The drive wheels of our robotic mower need a trim cover over their outer side, 60,000 a year.

Measure z outward along the axle from the middle of the tread. The wheel's recess is 153 mm across at its web and 153.6 mm at its mouth, z = 18. The web's outer face is at z = −6. It is 3 mm thick and has three 4.4 mm holes at 70.6 mm radius, 120° apart, for 3.9 × 13 mm thread-forming screws driven from behind.

In the centre stand an M8 nut, 13 mm across flats, and the shaft's end at z = 14. A socket must reach the nut with the cover in place. A snap-in cap then closes the centre. It is 36.6 mm across, seats at z = 16.8, and has fingers 32.2 mm across whose barbs, 33.4 mm across, must catch on an edge at z = 10.8.

Expect wet grass, mud, kerbs and sun.

Kerb knocks and a snap-in cap suit a tough plastic more than a stiff one, so this is PP, injection moulded. It must be a UV-stabilised grade, since plain PP turns brittle in the sun and would then crack at the first knock.

The disc is 152 mm across and leaves at least 0.5 mm all round in the recess. Its face stands at z = 19, 1 mm proud of the tread. Three slotted spokes join rim and hub. The openings between them and the slots are drafted, so one half of the mould reaches through to the other and no slides are needed. The slots end at 66.5 mm radius, just short of the screw bosses. At 67 mm each boss would bulge up to 0.3 mm into the outer end of its slot, which would leave an undercut of just over 0.1 mm. Behind the face the cover is hollowed to walls of mostly 1.6 to 2.6 mm; round the slots they are 3.1 to 4.4 mm.

Three bosses run back to the web at z = −6, with pilots for the screws from behind, so none shows.

The centre is open, 32.6 mm across, which lets a socket reach the nut. A recess 37 mm across seats the cap at z = 16.8, with a lead-in below it for the barbs. The bore ends in a square edge at z = 10.8, where they catch.

The part in build123d (millimetres):

```python
"""Wheel cover."""

import math
from build123d import *

CUT = Mode.SUBTRACT
BOSS = 8
PILOT = 3.1
WHEEL_W = 36
SPOKES = 3
COVER_R, COVER_BACK, COVER_FACE, CAP_R = 76, 4, WHEEL_W / 2 + 1, 18.3
WEB_Z, COVER_SCREW_R = -6, 70.6
CAP_SEAT = 2.2
CAP_GRIP = 6


def both(half):
    """A whole plan from its half: the corners are mirrored about y = 0."""
    return [*half, *((x, -y, r) for x, y, r in reversed(half) if y)]


def rect(x, y, length, width, r=0.0):
    return [(x + a * length / 2, y + b * width / 2, r) for a, b in ((-1, -1), (1, -1), (1, 1), (-1, 1))]


def polar(r, angle):
    return r * math.cos(math.radians(angle)), r * math.sin(math.radians(angle))


def slope(angle):
    return math.tan(math.radians(angle))


def outline(corners, z=0.0, grow=0.0, plane=Plane.XY):
    """A closed wire of lines and arcs through corners (u, v, radius), offset outward by grow."""
    points, count = [Vector(c[0], c[1], z) for c in corners], len(corners)
    hand = math.copysign(1, sum(points[i - 1].cross(points[i]).Z for i in range(count)))
    ways = [(points[(i + 1) % count] - points[i]).normalized() for i in range(count)]
    turns = [math.atan2(ways[i - 1].cross(ways[i]).Z, ways[i - 1].dot(ways[i])) for i in range(count)]
    outs = [(ways[i - 1] + ways[i]).normalized().cross(Vector(0, 0, hand)) for i in range(count)]
    points = [p + out * (grow / math.cos(t / 2)) for p, out, t in zip(points, outs, turns)]
    legs = [c[2] and max(c[2] + grow * hand * math.copysign(1, t), 0.5) * abs(math.tan(t / 2)) for c, t in zip(corners, turns)]
    fits = [0.97 * (points[(i + 1) % count] - points[i]).length / max(legs[i] + legs[(i + 1) % count], 1e-9) for i in range(count)]
    legs = [leg * min(1, fits[i - 1], fits[i]) for i, leg in enumerate(legs)]
    edges = []
    for i, p in enumerate(points):
        k = (i + 1) % count
        if legs[i]:
            edges.append(Edge.make_tangent_arc(p - ways[i - 1] * legs[i], ways[i - 1], p + ways[i] * legs[i]))
        edges.append(Edge.make_line(p + ways[i] * legs[i], points[k] - ways[i] * legs[k]))
    return Wire(edges).transform_shape(plane.reverse_transform)


def stack(*levels, plane=Plane.XY):
    """A solid ruled through levels (corners, z, grow)."""
    return Solid.make_loft([outline(*level, plane=plane) for level in levels], ruled=True)


def prism(corners, z0, z1, draft=0.0, grow=0.0, plane=Plane.XY):
    """An extrusion from z0 to z1 that narrows toward z1 by its draft."""
    if not draft:
        return Solid.extrude(Face(outline(corners, z0, grow, plane)), plane.z_dir * (z1 - z0))
    return stack((corners, z0, grow), (corners, z1, grow - abs(z1 - z0) * slope(draft)), plane=plane)


def post(x, y, z0, z1, d, draft=0.7, plane=Plane.XY):
    """A round post or core pin, d across at its end z1 and thicker toward z0 by its draft."""
    root = Plane(plane.from_local_coords((x, y, z0)), plane.x_dir, plane.z_dir * math.copysign(1, z1 - z0))
    high = abs(z1 - z0)
    return Solid.make_cone(d / 2 + high * slope(draft), d / 2, high, root) if draft else Solid.make_cylinder(d / 2, high, root)


def hole(x, y, z0, z1, d, plane=Plane.XY):
    return post(x, y, z0, z1, d, 0, plane)


def pilot(x, y, mouth, floor, d=PILOT, plane=Plane.XY):
    """A cored pilot hole with a lead-in at its mouth."""
    way = math.copysign(1, floor - mouth)
    section = [(0, mouth - way), (d / 2 + 0.5, mouth - way), (d / 2 + 0.5, mouth), (d / 2 + 0.03, mouth + way * 0.6),
               (d / 2 + 0.03 - abs(floor - mouth) * slope(0.6), floor), (0, floor)]
    return turned(section, x, y, plane)


def turned(section, x=0.0, y=0.0, plane=Plane.XY, grow=0.0):
    """A body of revolution about the upright through x, y, from corners (r, z) or (r, z, radius)."""
    foot = plane.from_local_coords((x, y, 0))
    side = Plane(foot, plane.x_dir, -plane.y_dir)
    return Solid.revolve(Face(outline([(*c, 0)[:3] for c in section], grow=grow, plane=side)), 360, Axis(foot, plane.z_dir))


def rib(a, b, z0, z1, t=1.5, draft=0.7, plane=Plane.XY):
    """A rib from a to b, t thick at its edge z1."""
    n = (Vector(*b) - Vector(*a)).normalized().cross(Vector(0, 0, t / 2))
    corners = [(p[0] + s * n.X, p[1] + s * n.Y, 0) for p, s in ((a, 1), (b, 1), (b, -1), (a, -1))]
    return prism(corners, z1, z0, -draft, plane=plane)


def ring_of(shape, count, start=0.0):
    return [shape.rotate(Axis.Z, start + 360 * k / count) for k in range(count)]


def spoke_window(grow=0.0):
    """One of the three dished openings between the spokes."""
    def corners(hub, side, flare, rim, spread):
        e, n = Vector(*polar(1, 60)), Vector(*polar(1, -30))
        a, b = e * math.sqrt(hub ** 2 - side ** 2) + n * side, e * flare + n * side
        tip = Vector(rim / math.cos(math.radians(spread - 2)), 0)
        c = Vector(*polar(rim / math.cos(math.radians(2)), spread))
        root = hub / math.cos(math.atan2(a.Y, a.X))
        return [(root, 0, hub), (a.X, -a.Y, 1.5), (b.X, -b.Y, 8), (c.X, -c.Y, 2), (tip.X, 0, rim), (c.X, c.Y, 2), (b.X, b.Y, 8), (a.X, a.Y, 1.5)]
    top, low = corners(21.5, 9.8, 55, 72.5, 42), corners(30, 10.8, 49, 63, 41)
    return stack((low, 3 + grow / 4, grow), (top, 19.5, grow)).rotate(Axis.Z, 60)


def wheel_cover_room(wall):
    """The hollow behind the rim and round the hub."""
    disc = post(0, 0, 0, WHEEL_W / 2 - wall + 0.4, 2 * (COVER_R - wall) - 0.4, 1)
    return disc.cut(*ring_of(spoke_window(wall * 1.1), SPOKES), *ring_of(prism(rect(45.25, 0, 42.5, 13.4, 6.4), 20, -1, 1, wall * 2.2), SPOKES))


face, back = COVER_FACE, COVER_BACK
dish = turned([(0, back), (COVER_R + 0.1, back), (COVER_R - 0.1, face - 0.8), (60, face), (0, face)])
with BuildPart() as cover:
    add(dish)
    # A shallow field at the end of each spoke, which forks round a pad on the rim
    field = prism(both([(62, 8, 0), (76, 20, 0), (78, 13, 0), (70.5, 6.5, 1)]), face - 2, face + 1)
    add(ring_of((field & hole(0, 0, back, face + 1, 2 * COVER_R - 2)) - dish.translate((0, 0, -0.4)), SPOKES), mode=CUT)
    add(ring_of(spoke_window(), SPOKES), mode=CUT)
    add(wheel_cover_room(2), mode=CUT)
    # The slots end short of the screw bosses, which would leave an undercut in them
    add(ring_of(prism(rect(45.25, 0, 42.5, 13.4, 6.4), face + 1, back - 1, 1), SPOKES), mode=CUT)
    # The seat of the hub cap, with the edge that its fingers catch behind, and screw bosses
    seat, edge = face - CAP_SEAT, face - CAP_SEAT - CAP_GRIP
    add([post(0, 0, face - 1, seat - 2, 2 * CAP_R + 4), post(0, 0, seat - 1, edge, 2 * CAP_R)])
    add(turned([(0, edge - 1), (CAP_R - 2, edge - 1), (CAP_R - 1.94, seat - 0.8), (CAP_R - 1.4, seat),
                (CAP_R + 0.2, seat), (CAP_R + 0.3, face + 1), (0, face + 1)]), mode=CUT)
    add(ring_of(post(COVER_SCREW_R, 0, face - 2, WEB_Z, BOSS - 0.6) + rib((COVER_SCREW_R + 2.6, 0), (COVER_R - 1, 0), face - 2, back, 5), SPOKES))
    add(ring_of(pilot(COVER_SCREW_R, 0, WEB_Z, face - 2.5), SPOKES), mode=CUT)

result = cover.part
```
